- One of two front corner posts of an indoor test cabinet, 2 m long. Heights are from the floor.
- Below: a foot plate at 102 mm, held by one M12 screw on the post's axis. Above: a 3 mm cap that ends at 2,150 mm.
- Lengthwise members meet it at 382.5, 1,017.5, 1,072.5 and 1,877.5 mm; cross members at 382.5, 1,017.5, 1,372.5, 1,705, 1,877.5 and 2,127.5 mm.
- All members are 45 mm square. Each ends in an M12 bolt with a low head, made to slide in a 10 mm slot. A 6 mm hex key must reach every head from the opposite side.
- Panels, switches and brackets are added anywhere along it, also later.
- Load: 1,400 N from the swivelling castor below, up to 58 mm off the post's axis one way and 18 mm the other, or 46 mm both ways when its wheel stands diagonally; 50 N·m at the top from a canopy.
- 20 a year.

The members' bolts ask for a 10 mm slot, and later additions ask for it on every face. So the post is a 2,045 mm length of slotted 45 mm profile in 6063-T6, as wide as the members it meets. It is sawn, then drilled and tapped in a jig; twenty a year need no more.

The section's modulus is about 6,600 mm³, so 50 N·m bend it with 7.6 MPa. At the foot, the castor's 1,400 N bend it most with the wheel diagonal, by 1,400 × (46 + 46) / 6,600 = 19.5 MPa, and on 773 mm² press with another 1.8 MPa. Strength is no issue; the slots decide the section.

Each bolt gets an 8 mm key hole straight through, four one way and six the other. An 8 mm hole lies wholly inside the 10.2 mm slot opening, so it takes nothing from the outer faces, which carry the bending. It only pierces the core.

The core is already the tap drill for M12, so the lower end is simply tapped, 30 mm deep. The upper end stays plain for its cap.

The model, in build123d:

```python
"""Front post. z = 0 is its lower end, 102 above the floor; x runs along the cabinet."""

from functools import cache
from build123d import *

X, Y, Z = Vector(1, 0, 0), Vector(0, 1, 0), Vector(0, 0, 1)
SIDES = (-1, 1)  # near and far
LOW = (Align.CENTER, Align.CENTER, Align.MIN)


def at(point, z=Z, x=None):
    """A place: its origin, and the ways that its z and x point."""
    return Plane(origin=point, x_dir=x or (Y if abs(z.X) > 0.9 else X), z_dir=z).location


def grid(dx, dy, x=0, y=0):
    return [(x + i * dx / 2, y + j * dy / 2) for i in SIDES for j in SIDES]


P, CORNER = 45, 3
H = P / 2
SLOT, LIP, SLOT_WIDE, SLOT_DEEP, SLOT_FLOOR = 10.2, 4.5, 20.4, 14, 13.2
CORE, HOLLOW, HOLLOW_WALL = 10.2, 8, 2
BOLT, BOLT_TAP, KEY_HOLE = 12, 30, 8  # central bolts, and the holes that their key passes
ROOF_Z = 1900
TOP_Z = 2150
CAP = 3
FLOOR_Z, DECK_Z, DECK_T = 405, 1040, 10
TABLE_Z = DECK_Z + DECK_T
BOTTOM_RAIL_Z, DECK_RAIL_Z, SILL_Z, ROOF_RAIL_Z, BEAM_Z = FLOOR_Z - H, DECK_Z - H, TABLE_Z + H, ROOF_Z - H, TOP_Z - H
LINTEL_Z, MONITOR_Z = 1350 + H, 1705
CASTOR_H = 82
FOOT_T = 20
POST_Z = CASTOR_H + FOOT_T


def boss(d, height, points=((0, 0, 0),), way=Z, mode=Mode.ADD):
    """Round bosses that start at the points and run along way."""
    with Locations(*[at(Vector(*p), way) for p in points]):
        Cylinder(d / 2, height, align=LOW, mode=mode)


def bore(d, depth, points=((0, 0, 0),), way=Z):
    boss(d, depth, points, way, Mode.SUBTRACT)


SLOT_HALF = [(SLOT / 2, H), (SLOT / 2, H - LIP), (SLOT_WIDE / 2, H - LIP), (SLOT_WIDE / 2, H - SLOT_DEEP + (SLOT_WIDE - SLOT_FLOOR) / 2), (SLOT_FLOOR / 2, H - SLOT_DEEP)]
SLOT_OUTLINE = [(-x, y) for x, y in SLOT_HALF] + SLOT_HALF[::-1]


@cache
def profile_section():
    with BuildSketch() as section:
        RectangleRounded(P, P, CORNER)
        with PolarLocations(0, 4):
            Polygon(*SLOT_OUTLINE, align=None, mode=Mode.SUBTRACT)
        with Locations(*grid(P - 2 * HOLLOW_WALL - HOLLOW, P - 2 * HOLLOW_WALL - HOLLOW)):
            Rectangle(HOLLOW, HOLLOW, mode=Mode.SUBTRACT)
        Circle(CORE / 2, mode=Mode.SUBTRACT)
    return section.sketch


def profile_bar(start, end, taps, keys_x=(), keys_y=()):
    """A length of profile along z, tapped at its start (1 tap) or at both ends (2), with key holes across it along x and y."""
    with BuildPart() as bar:
        extrude(profile_section(), end - start)
        for z, way in ((0, Z), (end - start, -Z))[:taps]:
            bore(BOLT, BOLT_TAP, [(0, 0, z)], way)
        if keys_x:
            bore(KEY_HOLE, P, [(-H, 0, z - start) for z in keys_x], X)
        if keys_y:
            bore(KEY_HOLE, P, [(0, -H, z - start) for z in keys_y], Y)
    return bar.part


@cache
def make_front_post():
    return profile_bar(POST_Z, TOP_Z - CAP, 1, (BOTTOM_RAIL_Z, DECK_RAIL_Z, SILL_Z, ROOF_RAIL_Z), (BOTTOM_RAIL_Z, DECK_RAIL_Z, LINTEL_Z, MONITOR_Z, ROOF_RAIL_Z, BEAM_Z))


result = make_front_post()
```
